A satellite measures the Earth's magnetic field with a small circuit board, 52 x 36 x 1.6 mm, and this box houses it on the edge of the top deck. The box stands on two round posts, 16 mm across and 80 mm apart, each taking an M4 screw from above. With the midpoint between the posts as datum, the board's centre lies 6 mm to one side of their line, with four 2.7 mm holes at 45 x 26 mm and up to 5 mm of parts underneath; its cable leaves downward on the other side, through a grommet for a 6 mm hole in a 3 mm wall, straight above the deck's cable hole, which lies 21 mm from the posts' line and 14 mm to the right of the datum, seen from above with the board's side nearest. A lid 3 mm thick closes the top. It sees 10 g at launch, then vacuum, and four boxes are needed a year.

The housing must not disturb the field, so steel is out. I mill it from a 6061-T6 block, which lets a steady magnetic field through.

The body is 72 x 70 x 30 mm. Inside, a ledge 8 mm up carries the board, and a 38 mm wide well goes down to a 3 mm floor. That gives the 5 mm for parts underneath and the wall that the grommet wants. The cable hole lies beyond the board's edge, so the lead comes up beside it. The lid drops into a recess within a 2 mm rim, and its M3 threads sit in the thick corners.

A 3 mm flange, 92 mm long, reaches over the posts. Two gussets at each end brace it, 12 mm apart so that the screw head and its key pass between them. A chamfer mill slopes them at 45 degrees. The top rim has a 0.6 mm bevel.

CAD program (OpenSCAD, mm):

```openscad
/* Magnetometer box. */

$fn = 96;
eps = 0.01;

PITCH_3 = 0.5;
CLEAR_4 = 4.5;
GROMMET_SENSOR = 6;  // hole
GROMMET_WALL = 3;
SENSOR_FLOOR = GROMMET_WALL;
MAG_W = 72;
MAG_D = 70;
MAG_H = 30;
MAG_FLANGE = 92;
MAG_FLANGE_T = 3;
MAG_POSTS = 80;
GUSSET = 8;
GUSSET_T = 2.5;
GUSSET_GAP = 12;
MAG_PLINTH = 1;
MAG_BEVEL = 0.6;
MAG_LID_T = 3.04;
MAG_LID_RIM = 2;
MAG_LID_HOLES = [58, 56];
MAG_LEDGE = 8;
MAG_BOARD_AT = -6;
MAG_BOARD_HOLES = [45, 26];
MAG_LEAD = [14, 21];
MAG_WALL = 8;
MAG_WELL = 38;

function corners_of(size) = [for (x = [-1, 1], y = [-1, 1]) [x * size[0] / 2, y * size[1] / 2]];

MAG_HOLES = [for (x = [-1, 1]) [x * MAG_POSTS / 2, 0]];

BLEND = 3.2;

// A box centred on the origin, standing on z = 0.
module block(length, width, height) {
    translate([-length / 2, -width / 2, 0])
        cube([length, width, height]);
}

module drilled(d, depth) {
    rotate_extrude()
        polygon([[0, eps], [d / 2, eps], [d / 2, -depth], [0, -depth - d / 2 / tan(59)]]);
}

// A blind thread on its tap drill, which goes two and a half pitches deeper.
module tapped(d, pitch, depth) {
    drilled(d - pitch, depth + 2.5 * pitch);
    translate([0, 0, -depth])
        cylinder(d = d, h = depth + eps);
}

module holes_at(d, points) {
    for (p = points)
        translate([p[0], p[1], -eps])
            cylinder(d = d, h = MAG_H + 2 * eps);
}

module pocket(floor, length, width) {
    translate([0, 0, floor])
        linear_extrude(MAG_H)
            offset(r = 5)
                square([length - 10, width - 10], center = true);
}

module body() {
    hull() {
        block(MAG_W, MAG_D, MAG_H - MAG_BEVEL);
        block(MAG_W - 2 * MAG_BEVEL, MAG_D - 2 * MAG_BEVEL, MAG_H);
    }
}

// The inner corners are rounded, as a cutter of radius BLEND would.
module webs() {
    offset(r = -BLEND) {
        square([MAG_W + 2 * BLEND, MAG_D], center = true);
        for (y = [-1, 1])
            translate([0, y * (GUSSET_GAP + GUSSET_T) / 2])
                square([MAG_FLANGE + 2 * BLEND, GUSSET_T + 2 * BLEND], center = true);
    }
}

module gussets() {
    height = MAG_FLANGE_T + GUSSET;
    foot = (MAG_W + 2 * height + 1) / 2;
    intersection() {
        linear_extrude(height)
            webs();
        rotate([90, 0, 0])
            linear_extrude(2 * MAG_D, center = true)
                polygon([[-foot, 0], [foot, 0], [foot - height, height], [height - foot, height]]);
    }
}

difference() {
    union() {
        body();
        block(MAG_FLANGE, MAG_D + 2 * MAG_PLINTH, MAG_FLANGE_T);
        gussets();
    }
    pocket(MAG_H - MAG_LID_T, MAG_W - 2 * MAG_LID_RIM, MAG_D - 2 * MAG_LID_RIM);
    pocket(MAG_LEDGE, MAG_W - 2 * MAG_WALL, MAG_D - 2 * MAG_WALL);
    pocket(SENSOR_FLOOR, MAG_WELL, MAG_D - 2 * MAG_WALL);
    holes_at(CLEAR_4, MAG_HOLES);
    holes_at(GROMMET_SENSOR, [MAG_LEAD]);
    holes_at(2.5, [for (p = corners_of(MAG_BOARD_HOLES)) p + [0, MAG_BOARD_AT]]);
    for (p = corners_of(MAG_LID_HOLES))
        translate([p[0], p[1], MAG_H - MAG_LID_T])
            tapped(3, PITCH_3, 7);
}
```
